- Gives a rover wheel its grip on loose gravel.
- The wheel's tread is a zone of a sphere, 171 mm in radius, in weldable 3 mm aluminium sheet.
- There are three rows of twelve on each wheel: one on the tread's middle, the others 19° to either side. Each piece stands across the tread, slanted by 18°.
- Nothing may reach beyond 185 mm from the sphere's centre, as the next wheel passes close by.
- Worst load: the wheel's peak torque of 70 N m, all on one piece.
- Stones, grit and rain.
- 216 a year, so one shape for all three rows is wanted.

With 216 to make, the piece should be a flat blank that needs no fitting. If it stands in a plane through the sphere's centre, its foot is an arc of 171 mm wherever it sits and however it is slanted. One shape then fits all three rows.

It is laser-cut from 3 mm 5052-H32, which welds to the aluminium tread, and tumbled to take off the sharp edges. The foot is 46 mm long. The crest is an arc of 180 mm radius, so the piece is 9 high and stays 5 inside the limit. The ends taper slightly toward the crest.

Peak torque on one piece is 70 N m / 0.18 m = 389 N at the crest. Over 9 mm that bends the foot by 3.5 N m, or 51 MPa, which the alloy still bears beside a weld.

CAD program (CadQuery, mm):

```python
"""Cleat. It stands on a great circle of the rim, so that one shape fits all three rows."""

import math

import cadquery as cq

WHEEL_D = 360
RIM_R = 171
CLEAT_T = 3
CLEAT_SPAN = 7.7


def polar(radius, angle):
    a = math.radians(angle)
    return (radius * math.cos(a), radius * math.sin(a))


tip = CLEAT_SPAN - 0.8
cleat = (
    cq.Workplane("XY")
    .moveTo(*polar(RIM_R, -CLEAT_SPAN))
    .threePointArc((RIM_R, 0), polar(RIM_R, CLEAT_SPAN))
    .lineTo(*polar(WHEEL_D / 2, tip))
    .threePointArc((WHEEL_D / 2, 0), polar(WHEEL_D / 2, -tip))
    .close()
    .extrude(CLEAT_T / 2, both=True)
)

result = cleat
```
